Job: spread the light of six small blue LEDs so that a toy pet's two eyes glow evenly, with no bright dots.

The datum is the centre of the face plane, z outward, y up, in millimetres. Depths are measured under the pet's curved skin.

- In front is a mask from depth 1.3 to 2.3. It has two eye openings, about 10 x 7, centred at (±8.5, 1.9), each with a hooked pupil left solid.
- Behind are the LED chambers' walls, which start at depth 3.37. Beyond x = ±11.5 they are cut down to z = −1.9. They stand on a plate whose front is at z = −2.8, which the strip must not touch.
- A mask boss, 3.6 across, stands at (0, 6.8).
- The cheeks' own diffuser starts below y = −2.4.
- The mask's outline is an oval 29.6 x 25.
- The LEDs sit at (±5.4, 3.9), (±10.1, 3.9) and (±7.65, −0.4).

It carries no load, but must not rattle or fall out. Annual need: 200,000.

One curved strip covers both eyes, so there is a single piece to place and it cannot be fitted on the wrong side. It is diffusing polycarbonate, injection moulded with an edge gate, because a clear piece would show each LED as a dot.

The strip is 27.2 mm wide and 8.6 mm tall. It is about 1.03 mm thick, which fills the gap between mask and chamber walls with only a few hundredths to spare, except beyond x = ±11.5, where the walls are cut down. That traps it without any fastening. Its back is trimmed flat at z = −2.6, which keeps it 0.2 mm off the plate.

Two raised areas copy the eye openings, pupils included, with 0.1 mm of play all round. They come flush with the front of the mask, so each eye reads as a lit surface and not as a hole. They also locate the strip sideways.

A round notch in the top edge clears the mask's boss by 0.4 mm. The price of one strip is that a little light can creep from eye to eye.

The model, in build123d:

```python
"""Eye light guide."""

import functools
from math import cos, pi, radians, sin
from build123d import *

HALF_W, NOSE, RUMP, CROWN = 20, 26.5, 29, 38
PLAN_FULL, CROWN_FULL = 2.45, 2.4
SEAM, BELLY, SOLE = 17, 1.5, 0.6  # seam height, ground clearance and the flat share of the belly
FACE_Y = -17
FACE_Z = 23.1
FACE_TILT = 20
FACE_W = 33.6
FACE_H = 29
FACE = Plane((0, FACE_Y, FACE_Z), x_dir=(1, 0, 0), z_dir=(0, -cos(radians(FACE_TILT)), sin(radians(FACE_TILT))))
EYE_PLAN = [(3.7, -0.8), (3.6, 1.6), (4.3, 4), (6.5, 5.5), (10, 5.3), (12.4, 3.2), (13.4, 0.4), (12.3, -1.7), (8.4, -1.7), (4.8, -1.7)]
PUPIL = [(-0.9, 6.6), (-0.7, 4.6), (-0.9, 3.1), (-2.3, 2.3), (-3, 1.4), (-1.7, 0.6), (0.3, 0.7), (1.6, 2.1), (1.6, 3.8), (0.8, 5.4), (0.9, 6.6), (0, 7.2)]
PUPIL_X = (8.5, -7.4)
DOME_BACK = -2.8
MASK_OUT = 1.3
MASK_IN = 2.3
MASK_EDGE = 2
GUIDE_IN, GUIDE_W, GUIDE_PLAY = 3.35, 27.2, 0.1
EYE_BAND = (-2.3, 6.3)
FACE_SCREWS = [(0, 6.8), (0, -9.6)]
BOSS_D = 3.6
FAR = 60


def loop(points):
    """A smooth closed curve through the points."""
    return Wire([Edge.make_spline([Vector(*p) for p in points], periodic=True, parameters=list(range(len(points) + 1)))])


def full(a, b, power):
    return (abs(a) ** power + abs(b) ** power) ** (1 / power)


def brick(x0, x1, y0, y1, z0, z1):
    return Solid.make_box(x1 - x0, y1 - y0, z1 - z0, Plane((x0, y0, z0)))


def prism(wire, z0, z1):
    return Solid.extrude(Face(wire).moved(Pos(0, 0, z0)), (0, 0, z1 - z0))


def plan(inset=0.0, size=1.0, z=0.0):
    """The body's outline seen from above, inset under the skin and scaled."""
    points = []
    for k in range(24):
        across, along = sin(k * pi / 12), cos(k * pi / 12)
        r = size / full(across, along, PLAN_FULL)
        points.append((r * across * (HALF_W - inset), r * along * ((RUMP if along > 0 else NOSE) - inset), z))
    return loop(points)


@functools.cache
def skin(inset=0.0):
    """The whole egg, or what lies deeper than inset under its skin."""
    sole = SOLE * HALF_W / (HALF_W - inset)
    below = [(sole + (1 - sole) * sin(radians(a)), SEAM - (SEAM - BELLY - inset) * cos(radians(a))) for a in (0, 12, 26, 42, 58, 74)]
    rays = [(cos(radians(a)), sin(radians(a))) for a in (0, 12, 24, 36, 48, 59, 70, 80, 87)]
    above = [(c / full(c, s, CROWN_FULL), SEAM + (CROWN - SEAM - inset) * s / full(c, s, CROWN_FULL)) for c, s in rays]
    return Solid.make_loft([plan(inset, size, z) for size, z in below + above])


def oval_points(inset):
    return [((FACE_W / 2 - inset) * sin(k * pi / 10), (FACE_H / 2 - inset) * cos(k * pi / 10)) for k in range(20)]


def oval(inset, z=0.0):
    """The face's outline, inset from the rim."""
    return loop([(x, y, z) for x, y in oval_points(inset)])


def face_skin(inset):
    return skin(inset).moved(FACE.location.inverse())


def shrunk(points, by):
    """The face within a smooth closed curve through the points, each moved inward by that much."""
    here = [Vector(*p) for p in points]
    before, after = here[-1:] + here[:-1], here[1:] + here[:1]
    inward = Vector(0, 0, sum(p.cross(q).Z for p, q in zip(here, after))).normalized()
    return Face(loop([p + inward.cross(b - a).normalized() * by for a, p, b in zip(before, here, after)]))


def eye_windows(play=0.0):
    """Both eyes: mirrored ovals, each with the same hooked pupil left dark."""
    eyes = [shrunk([(side * x, y) for x, y in EYE_PLAN[::side]], play) - shrunk([(at + x, y) for x, y in PUPIL], -play) for side, at in zip((1, -1), PUPIL_X)]
    return [prism(eye.face().outer_wire(), DOME_BACK, 9) for eye in eyes]


band = EYE_BAND
windows = eye_windows(GUIDE_PLAY)

with BuildPart() as strip:
    with BuildSketch(Plane.XY.offset(DOME_BACK + 0.1)):
        with Locations((0, sum(band) / 2)):
            RectangleRounded(GUIDE_W, band[1] - band[0], 2)
        with Locations(FACE_SCREWS[0]):
            Circle(BOSS_D / 2 + 0.4, mode=Mode.SUBTRACT)
        add(Face(oval(MASK_EDGE)), mode=Mode.INTERSECT)
    extrude(amount=12)
    add(face_skin(MASK_IN + 0.02), mode=Mode.INTERSECT)
with BuildPart() as guide:
    add(windows)
    add(face_skin(MASK_OUT), mode=Mode.INTERSECT)
    add(strip.part)
    add(face_skin(GUIDE_IN), mode=Mode.SUBTRACT)
    add(brick(-FAR, FAR, -FAR, FAR, -FAR, DOME_BACK + 0.2), mode=Mode.SUBTRACT)

result = guide.part
```
